- Spans two carriage arms and carries the motor that drives 96 pistons through a screw.
- Datum: the motor's axis, at the height of the arms' top edges; y points to the rear.
- Arms: 12 mm wide, centred at x ±63, with M5 threads at y ±32.
- Motor on top: NEMA 23, pilot 38.1 x 1.6 mm, four M4 screws on a 47.14 mm square, screw shaft passing down.
- Below, a guide-rail carrier hangs from M5 threads at x ±25, y 55. It is 10 mm thick, y 50 to 60.
- The piston ram ends its upward stroke against the underside, within x ±22, y 20 to 34.
- A cable post stands on top, with M4 screws at x 46 and 56, y 18.
- Room: x ±93, y −45 to 63.
- Worst load: 610 N upward from the motor while tips are pushed off.
- Indoors, wiped with ethanol. 200 needed yearly.

This is a short beam with a large hole in it, so I check the section through the hole first. The arms are 126 mm apart and the motor screws sit at x ±23.6. The moment is 305 x 39.4 = 12,000 N mm. A plate 100 mm deep and 12 mm thick, less a 38.4 mm hole, leaves 61.6 x 12² / 6 = 1,480 mm³, so the stress is about 8 MPa.

It is a plain rectangle, 144 x 100 x 12 mm, milled from aluminium 6061-T6 and anodised. The flat underside is at once the seat on the arms, the seat of the rail carrier and the stop for the ram.

The hole takes the motor's pilot with 0.3 mm of play. Motor and cable post screw into threads cut right through, so no nuts are needed below. The arm and carrier screws bear on the open top face, where a key reaches them.

The model, in build123d:

```python
"""Bridge."""

from typing import NamedTuple
from build123d import *

UP, DOWN, RIGHT, LEFT, AFT, FORE = (0, 0, 1), (0, 0, -1), (1, 0, 0), (-1, 0, 0), (0, 1, 0), (0, -1, 0)
CUT = Mode.SUBTRACT
PITCH = {3: 0.5, 4: 0.7, 5: 0.8, 6: 1, 8: 1.25}
CLEARANCE = {3: 3.4, 4: 4.5, 5: 5.5, 6: 6.6}
COUNTERBORE = {3: 6.5, 4: 7.8, 5: 9.5, 6: 11}
WASHER = {4: (9, 4.3, 0.8), 5: (10, 5.3, 1)}
FOOT_H = 17
BASE_T = 18
DECK = FOOT_H + BASE_T
SHEET = 1.52
GAP = 0.5
BACK = 171
TOP = 678
BACK_IN = BACK - SHEET
FRONT_X = 98
FRONT_PLAY = 0.25
FIXING_X = 143
SLOT_Z = (183, 480)
FACE = -179
SEAM = -143
WALL = 3
BRACE_SCREW_Z = 617
WINDOW_Z = 545.5
SCREEN = (244, 160, 20)
SCREEN_BOSS = 8
HEAD_Y = -63
WELL = 9
STATION = 135
STATIONS = [STATION * (k - 1.5) for k in range(4)]
COLUMNS = [STATIONS[2] + WELL * k for k in range(1, 12)]  # one column of tips steps across the first plate
TRAY_Z = 78
PEDESTAL_H = 30
PEDESTAL_SEAT = 13
TRAY_RAIL_Y = 33
TRAY_BLOCK_X = 38
BAR_L = 480
BAR_H = 11.11
BAR_Y = -11
BAR_Z = TRAY_Z - BAR_H
TRAY_SENSORS = [(-64, 15), (-72, -1), (-88, 7)]
CODES = [(0, 1), (0, 2), (1, 2), (0,)]
COLUMN_CODE = (2,)
FLAGS = [(x, TRAY_SENSORS[k]) for x, code in zip(STATIONS + COLUMNS, CODES + [COLUMN_CODE] * len(COLUMNS)) for k in code]
BLOCK_Z = 237
BLOCK_H = 53
SEAL_PLATE_H = 16
SEAL_Z = BLOCK_Z + BLOCK_H
FLOOR_Z = SEAL_Z + SEAL_PLATE_H
BLOW_OUT = 2
EJECT = 13
SLAT_Z = FLOOR_Z + BLOW_OUT + EJECT
SLAT_T = 1.9
PISTON_PLATE, PISTON_PLATE_Z = (110, 76, 10), SLAT_Z + SLAT_T
HEAD_SCREWS = [(x * WELL, HEAD_Y + y * WELL) for x in (-5, 0, 5) for y in (-3, 3)]
PLATE = 12
FRAME_TOP = SLOT_Z[1]
UPRIGHT_T = 15
UPRIGHT_Z = 150
LIP = 1.5  # rails, blocks and arms are pushed against milled edges of this height, which keep the nozzles level
ARM_X, ARM_Z, ARM_TOP, CARRIAGE_X = 63, FLOOR_Z + PLATE, 435, 72
FLOOR_Y = (-110, -8)
SADDLE_Y = 58
LIFT_RAIL_X = 38
LIFT_RAIL_Z = 315
LIFT_BLOCK_Z = (330, 405)
SCREW_Y = 34
BRACKET_Z = 352
DRIVE_T = 15
DRIVE_X = 38
DRIVE_LEG = 11
MOTOR_Z = 558
BEARING_Z = FRAME_TOP + DRIVE_T
BEARING_HOLES = 29.7
MOTOR_HOLES = 47.14
MOTOR_PILOT = 38.1
MOTOR_FLANGE = 5
RAM_Z, RAM_H, RAM_FOOT, RAM_Y = PISTON_PLATE_Z + PISTON_PLATE[2], 63, 10, (-81, -29)
RAM_SCREW_X = 36
PUMP_RAIL_Z = 375
PUMP_BLOCK_Z = 364
HANGER_T = 10
BRIDGE_TOP = ARM_TOP + PLATE
BOARD = (130, 100, 1.6)
BOARD_Z = 390
BOARD_HOLES = (120, 90)
STANDOFF = 10
INLET_Z = 80
INLET_T = 1.9
INLET_Y = BACK_IN - GAP
POST_X = 34
POST_Y = -45
POST_Z = 515


class Guide(NamedTuple):
    """A miniature profile rail and its block."""
    rail_w: float
    rail_h: float
    height: float
    width: float
    length: float
    lift: float
    holes: tuple


class Nut(NamedTuple):
    """A flanged nut on a lead or ball screw."""
    d: float
    lead: float
    body: float
    length: float
    flange: float
    flange_t: float
    holes: float
    m: int


class Bolts(NamedTuple):
    """Like screws of one joint: their heads bear at the seats and point along way; the thread begins after the grip."""
    m: int
    length: float
    grip: float
    way: tuple
    seats: list
    standard: str = "ISO4762"


def corners(a, b, u=0, v=0):
    return [(u + i * a / 2, v + j * b / 2) for i in (-1, 1) for j in (-1, 1)]


def row(count, step, middle=0):
    return [middle + step * (k - (count - 1) / 2) for k in range(count)]


def level(spots, z):
    return [(x, y, z) for x, y in spots]


def both(x):
    return -x, x


MGN12C, MGN15H = Guide(12, 8, 13, 27, 34.7, 3, (15, 20)), Guide(15, 10, 16, 32, 58.8, 4, (25, 25))
PUMP_NUT = Nut(10, 2, 16, 20, 32, 5, 17, 3)
TRAY_HOLES, LIFT_HOLES, PUMP_HOLES = (0, *both(75), *both(175), *both(250)), row(7, 40), row(3, 40)
LIFT_RAIL_Y, HANGER_Y = SADDLE_Y + PLATE + MGN15H.height, RAM_Y[1] + MGN15H.height
UPRIGHT_Y = LIFT_RAIL_Y - LIP
BAY_Y, FRAME_X = UPRIGHT_Y + UPRIGHT_T, FRONT_X + PLATE
SUPPLY_Y, SUPPLY_HOLES = BAY_Y + INLET_T, (UPRIGHT_Z + 35, UPRIGHT_Z + 113)
TRAY_BLOCKS = [(x, HEAD_Y + y) for y in both(TRAY_RAIL_Y) for x in both(TRAY_BLOCK_X)]
LIFT_BLOCKS = [(x, z) for x in both(LIFT_RAIL_X) for z in LIFT_BLOCK_Z]
BOLTS = {  # those of frame, drives and head are set with thread lock, as are set and shoulder screws, nozzles and stripper rods
    "Frame screw": Bolts(6, 25, 11.5, DOWN, [(x, y, DECK - 11.5) for x in both(FRONT_X + PLATE / 2) for y in (14, 80, 146)]),
    "Pedestal screw": Bolts(5, 25, PEDESTAL_SEAT + WASHER[5][2], UP, level(corners(256, 44, 0, HEAD_Y), DECK + PEDESTAL_SEAT + WASHER[5][2])),
    "Upright screw L": Bolts(6, 25, PLATE, LEFT, [(-FRAME_X, UPRIGHT_Y + UPRIGHT_T / 2, z) for z in row(4, 90, 305)]),
    "Upright screw R": Bolts(6, 25, PLATE, RIGHT, [(FRAME_X, UPRIGHT_Y + UPRIGHT_T / 2, z) for z in row(4, 90, 305)]),
    "Drive plate screw": Bolts(6, 25, DRIVE_T, UP, [(x, y, BEARING_Z) for x in both(FRONT_X + PLATE / 2) for y in (SCREW_Y, 70)]),
    "Drive screw": Bolts(5, 20, 9.5, DOWN, level(corners(2 * DRIVE_X - DRIVE_LEG, 30, 0, SCREW_Y), BEARING_Z - 9.5)),
    "Bearing screw": Bolts(4, 20, 10, UP, level(corners(BEARING_HOLES, BEARING_HOLES, 0, SCREW_Y), BEARING_Z + 10)),
    "Lift motor screw": Bolts(4, 12, MOTOR_FLANGE, UP, level(corners(MOTOR_HOLES, MOTOR_HOLES, 0, SCREW_Y), MOTOR_Z + MOTOR_FLANGE)),
    "Lift rail screw": Bolts(3, 12, 5.5, FORE, [(x, LIFT_RAIL_Y - 5.5, LIFT_RAIL_Z + z) for x in both(LIFT_RAIL_X) for z in LIFT_HOLES]),
    "Lift block screw": Bolts(3, 12, 8.5, FORE, [(x, SADDLE_Y + 3.5, z) for at in LIFT_BLOCKS for x, z in corners(*MGN15H.holes, *at)]),
    "Bracket screw": Bolts(5, 16, 6.5, AFT, [(x, SADDLE_Y + 6.5, z) for x, z in corners(30, 18, 0, BRACKET_Z + 24)]),
    "Arm screw": Bolts(5, 16, 6.5, AFT, [(x, SADDLE_Y + 6.5, z) for x in both(ARM_X) for z in row(3, 48, (ARM_Z + ARM_TOP) / 2)]),
    "Floor screw": Bolts(5, 16, 6.5, DOWN, level(corners(2 * ARM_X, 64, 0, HEAD_Y), ARM_Z - 6.5)),
    "Bridge screw": Bolts(5, 20, PLATE, UP, level(corners(2 * ARM_X, 64, 0, HEAD_Y), BRIDGE_TOP)),
    "Hanger screw": Bolts(5, 20, PLATE, UP, [(x, HANGER_Y + HANGER_T / 2, BRIDGE_TOP) for x in both(25)]),
    "Pump rail screw": Bolts(3, 12, 5.5, FORE, [(0, HANGER_Y - 5.5, PUMP_RAIL_Z + z) for z in PUMP_HOLES]),
    "Pump block screw": Bolts(3, 20, 16.5, FORE, [(x, RAM_Y[1] - 16.5, z) for x, z in corners(*MGN15H.holes, 0, PUMP_BLOCK_Z)]),
    "Pump nut screw": Bolts(3, 12, PUMP_NUT.flange_t, UP, level(corners(PUMP_NUT.holes, PUMP_NUT.holes, 0, HEAD_Y), RAM_Z + RAM_H + PUMP_NUT.flange_t)),
    "Pump motor screw": Bolts(4, 12, MOTOR_FLANGE, UP, level(corners(MOTOR_HOLES, MOTOR_HOLES, 0, HEAD_Y), BRIDGE_TOP + MOTOR_FLANGE)),
    "Slat screw": Bolts(3, 8, SLAT_T, DOWN, level(HEAD_SCREWS, SLAT_Z)),  # at the end of the stroke their heads enter the seal plate's counterbores
    "Head screw": Bolts(3, 16, 9, UP, level(HEAD_SCREWS, SEAL_Z + 9)),
    "Tray rail screw": Bolts(3, 8, 3.5, DOWN, [(x, HEAD_Y + y, TRAY_Z - 3.5) for y in both(TRAY_RAIL_Y) for x in TRAY_HOLES]),
    "Tray block screw": Bolts(3, 20, 17, DOWN, [(x, y, DECK + PEDESTAL_H - 17) for at in TRAY_BLOCKS for x, y in corners(*MGN12C.holes, *at)]),
    "Bar screw": Bolts(3, 12, 8, DOWN, [(x, HEAD_Y + BAR_Y, TRAY_Z - 8) for x in (*both(BAR_L / 2 - 8), *both(BAR_L / 2 - 25))]),
    "Flag screw": Bolts(3, 5, 0, DOWN, [(at + x, HEAD_Y + y, TRAY_Z) for at, (x, y) in FLAGS]),
    "Supply screw": Bolts(3, 5, INLET_T, FORE, [(0, BAY_Y, z) for z in SUPPLY_HOLES]),
    "Supply plate screw": Bolts(4, 8, INLET_T, AFT, [(x, SUPPLY_Y, z) for x in both(55) for z in SUPPLY_HOLES], "ISO7380"),
    "Board screw": Bolts(3, 8, BOARD[2], AFT, [(x, BAY_Y + STANDOFF + BOARD[2], z) for x, z in corners(*BOARD_HOLES, 0, BOARD_Z)]),
    "Inlet screw": Bolts(3, 10, 2 + INLET_T, AFT, [(x, INLET_Y + 2, INLET_Z) for x in both(20)], "ISO7380"),
    "Inlet bracket screw": Bolts(4, 8, INLET_T, UP, [(x, INLET_Y - 18, DECK + INLET_T) for x in both(52)], "ISO7380"),
    "Front screw L": Bolts(4, 16, PLATE + FRONT_PLAY, LEFT, [(-FRAME_X, 14, z) for z in row(3, 165, 275)]),
    "Front screw R": Bolts(4, 16, PLATE + FRONT_PLAY, RIGHT, [(FRAME_X, 14, z) for z in row(3, 165, 275)]),
    "Side screw": Bolts(4, 16, 11.5, DOWN, [(x, y, DECK - 11.5) for x in both(FIXING_X) for y in (58, 122)]),
    # These three take no thread lock: eased by one turn, they let the hood lift off and the head slide out on its clamps
    "Hood screw": Bolts(4, 8, SHEET, FORE, [(x, FLOOR_Y[0], (ARM_Z + ARM_TOP) / 2) for x in both(ARM_X)], "ISO7380"),
    "Ram screw": Bolts(4, 20, RAM_FOOT + WASHER[4][2], UP, [(x, HEAD_Y, RAM_Z + RAM_FOOT + WASHER[4][2]) for x in both(RAM_SCREW_X)]),
    "Clamp screw": Bolts(4, 16, 7.5, DOWN, level(corners(155, 32, 0, HEAD_Y), FLOOR_Z - 7.5)),
    "Mast screw": Bolts(4, 8, SHEET, UP, [(POST_X + u, POST_Y, BRIDGE_TOP + SHEET) for u in (12, 22)], "ISO7380"),
    "Post screw": Bolts(4, 8, SHEET, FORE, [(-POST_X - u, -SHEET, POST_Z) for u in (12, 22)], "ISO7380"),
    "Screen screw": Bolts(4, 8, 2, AFT, [(x, FACE + WALL + SCREEN_BOSS + 2, z) for x, z in corners(200, SCREEN[1] + 16, 0, WINDOW_Z)], "ISO7380"),
    "Bezel screw": Bolts(4, 8, SHEET, AFT, [(x, SEAM + SHEET, 480) for x in both(FIXING_X)], "ISO7380"),
    "Brow screw": Bolts(4, 8, 2 * SHEET, AFT, [(x, SEAM + 2 * SHEET, BRACE_SCREW_Z) for x in both(FIXING_X)], "ISO7380"),
    "Brace screw": Bolts(4, 8, SHEET, AFT, [(x, SHEET, BRACE_SCREW_Z) for x in both(70)], "ISO7380"),
    "Back screw": Bolts(4, 8, SHEET, AFT, [(x, BACK, z) for x in both(FIXING_X) for z in row(3, 265, 340)], "ISO7380"),
    "Top screw": Bolts(4, 8, SHEET, UP, [(x, y, TOP) for y in (13, BACK - 13) for x in both(70)], "ISO7380"),
}
PEDESTAL_AT, TRAY_AT, BAR_AT, BLOCK_AT, SEAL_AT, FLOOR_AT, SLAT_AT, PISTON_PLATE_AT, RAM_AT, BRIDGE_AT = (
    Vector(0, HEAD_Y, z) for z in (DECK, TRAY_Z, BAR_Z, BLOCK_Z, SEAL_Z, FLOOR_Z, SLAT_Z, PISTON_PLATE_Z, RAM_Z, ARM_TOP))


def facing(spot, way):
    """A place whose z points along way."""
    return Location(Plane(spot, x_dir=AFT if Vector(way).X else RIGHT, z_dir=way))


def block(x, y, z, mode=Mode.ADD):
    with Locations((x[0], y[0], z[0])):
        Box(x[1] - x[0], y[1] - y[0], z[1] - z[0], align=Align.MIN, mode=mode)


def disc(d, z0, z1, mode=Mode.ADD):
    with Locations((0, 0, (z0 + z1) / 2)):
        Cylinder(d / 2, z1 - z0, mode=mode)


def drill(spots, way, d, depth):
    """Holes that open toward way."""
    with Locations(*[facing(spot, way) for spot in spots]):
        disc(d, -depth, 0, CUT)


def tap(spots, way, m, depth):
    drill(spots, way, m, depth)
    drill(spots, way, m - PITCH[m], depth + 3 * PITCH[m])


def seats(name, at=Vector(), deeper=0):
    return [Vector(seat) - at - Vector(BOLTS[name].way) * deeper for seat in BOLTS[name].seats]


def clearance_holes(at, *names, sunk=0):
    for name in names:
        bolts = BOLTS[name]
        drill(seats(name, at), bolts.way, CLEARANCE[bolts.m], bolts.grip)
        if sunk:
            drill(seats(name, at, -sunk), bolts.way, COUNTERBORE[bolts.m], sunk)


def tapped_holes(at, *names, through=0):
    for name in names:
        bolts = BOLTS[name]
        tap(seats(name, at, bolts.grip), bolts.way, bolts.m, through or bolts.length - bolts.grip + 2 * PITCH[bolts.m])


with BuildPart() as bridge:
    block(both(CARRIAGE_X), (-40, HANGER_Y + HANGER_T - HEAD_Y), (0, PLATE))
    drill([(0, 0, PLATE)], UP, MOTOR_PILOT + 0.3, PLATE)
    clearance_holes(BRIDGE_AT, "Bridge screw", "Hanger screw")
    tapped_holes(BRIDGE_AT, "Pump motor screw", "Mast screw", through=PLATE)

result = bridge.part
```
